Design the spring that holds a wire in a push-in terminal. Measure in mm outward from the copper bar's upright and downward from its shelf.

The wire, 0.8 to 4 thick, slides in under the shelf towards the upright. The spring presses it up against a ridge 4.6 out and 0.3 down, with at least 10 N on a 6 mm² wire, which must then resist an 80 N pull. It may hold on to a lug of the bar, 2.1 wide, that reaches 2.5 out with its top 7.7 down. A housing peg with a rounded end of 1.4 radius, centred 12.6 out and 10.1 down, can locate it. The room ends 15 out and 12.7 down and is 7.4 deep.

To free the wire, two button feet, 4.8 apart, push down 2.4 from a level 3.1 below the shelf, between 4.5 and 9.5 out. This must open 4.0. Up to 100 °C; 7.2 million a year.

A strip looped round the peg gives two legs: one hooks on the lug, the other presses the wire. Both forces then end in the copper bar, and no plastic can creep under them.

I use hard stainless 301 strip, 0.4 thick, notched, bent across the grain on a multi-slide and stress relieved. The loop's inner radius is 2.0 and the other bends are 1.8, because the strip cracks if bent much tighter.

The support leg narrows from 6.4 to 2.8, so it bends along with the loop and lowers the stress there. It ends in an eye 2.5 wide that drops over the lug. The clamping leg has a level shoulder, 6.4 wide, for the button's feet. From its middle a 4.2 tongue rises between them at 60° to the shelf. A pull on the wire drags the tongue tighter, and its edge is bevelled to 60° to bite. I estimate 12 N on 6 mm²; the 80 N pull needs a test.

CAD program (OpenSCAD, mm):

```openscad
// Clamping spring. About the middle of its loop, with both legs toward -x.
// In the terminal that middle lies 12.4 out and 10.1 down, and the legs point to the upright, tilted up by 30 degrees, which levels the shoulder.

$fn = 96;
eps = 0.01;

LUG_W = 2.1;
SPRING_T = 0.4;
SPRING_W = 6.4;
SPRING_R = 1.8;  // the hard strip cracks if bent much tighter
LOOP_R = 2;
TONGUE_W = 4.2;
WAIST_W = 2.8;
EYE_W = LUG_W + 0.4;
TAPER_L = 5;
TAPER = [[0, SPRING_W / 2], [-1, 2.1], [-TAPER_L, WAIST_W / 2]];  // the support leg narrows so far that it shares the bending with the loop

// steps of the strip: flats by length, bends by angle
LOOP = [["bend", 180]];
SUPPORT_WAIST = [["flat", TAPER_L], ["bend", 40], ["flat", 1.3]];
SUPPORT_SILL = [["flat", 1]];
SUPPORT_EYE = [["bend", -100]];
SUPPORT_END = [["flat", 1]];
SUPPORT_LEG = concat(SUPPORT_WAIST, SUPPORT_SILL, SUPPORT_EYE, SUPPORT_END);
CLAMP_LEG = [["flat", 2.3], ["bend", -35], ["flat", 1.9], ["bend", 65], ["flat", 0.9]];  // it ends in a level shoulder
CLAMP_TONGUE = [["bend", -60], ["flat", 2.2]];  // its edge presses the wire under the ridge
BEVEL = 60;  // angle of that edge, which bites into the wire and so locks it against a pull

middle = LOOP_R + SPRING_T / 2;

// A pose is [x, z, heading], on the middle of the strip.
clamp_start = [0, middle, 180];
loop_start = [0, -middle, 0];
support_start = [0, -middle, 180];

function move(pose, kind, size, r) =
    let (h = pose[2], s = sign(size) * r)
    kind == "flat"
        ? [pose[0] + size * cos(h), pose[1] + size * sin(h), h]
        : [pose[0] + s * (sin(h + size) - sin(h)),
           pose[1] + s * (cos(h) - cos(h + size)),
           h + size];

// All poses along the steps, for bends of this inner radius.
function trail(steps, start, radius = SPRING_R, i = 0) =
    i == len(steps) ? [start] :
    let (
        kind = steps[i][0],
        size = steps[i][1],
        r = radius + SPRING_T / 2,
        n = kind == "flat" ? 1 : ceil(abs(size) * $fn / 360)
    )
    concat(
        [for (k = [0 : n - 1]) move(start, kind, size * k / n, r)],
        trail(steps, move(start, kind, size, r), radius, i + 1)
    );

function last(list) = list[len(list) - 1];

// The point at this distance to the left of a pose.
function beside(pose, d) = [pose[0] - d * sin(pose[2]), pose[1] + d * cos(pose[2])];

// Side view of a bent strip.
module strip(steps, start, thickness = SPRING_T, radius = SPRING_R) {
    path = trail(steps, start, radius);
    polygon(concat(
        [for (p = path) beside(p, thickness / 2)],
        [for (i = [len(path) - 1 : -1 : 0]) beside(path[i], -thickness / 2)]
    ));
}

// Extrudes a side view from y0 to y1.
module lane(y0, y1) {
    translate([0, y1, 0])
        rotate([90, 0, 0])
            linear_extrude(height = y1 - y0)
                children();
}

// Cuts both sides of the strip back to a width.
module narrow(width) {
    lane(-SPRING_W / 2 - eps, -width / 2) children();
    lane(width / 2, SPRING_W / 2 + eps) children();
}

module clamp_profile() {
    tip = last(trail(concat(CLAMP_LEG, CLAMP_TONGUE), clamp_start));
    difference() {
        strip(concat(CLAMP_LEG, CLAMP_TONGUE), clamp_start);
        translate(beside(tip, -SPRING_T / 2))
            rotate(tip[2] + 90 - BEVEL)
                translate([0, -eps])
                    square(2 * SPRING_T);
    }
}

module taper() {
    translate([0, 0, -middle - SPRING_T])
        linear_extrude(height = 2 * SPRING_T)
            polygon(concat(
                TAPER,
                [for (i = [len(TAPER) - 1 : -1 : 0]) [TAPER[i][0], -TAPER[i][1]]]
            ));
}

difference() {
    lane(-SPRING_W / 2, SPRING_W / 2) {
        clamp_profile();
        strip(LOOP, loop_start, radius = LOOP_R);
        strip(SUPPORT_LEG, support_start);
    }

    // tongue
    narrow(TONGUE_W)
        strip(concat(CLAMP_TONGUE, [["flat", eps]]),
              last(trail(CLAMP_LEG, clamp_start)), SPRING_T + 2 * eps);

    // waist, with the taper left standing
    difference() {
        narrow(WAIST_W)
            strip(SUPPORT_WAIST, support_start, SPRING_T + 2 * eps);
        taper();
    }

    // eye for the lug
    lane(-EYE_W / 2, EYE_W / 2)
        strip(SUPPORT_EYE,
              last(trail(concat(SUPPORT_WAIST, SUPPORT_SILL), support_start)),
              SPRING_T + 2 * eps);
}
```
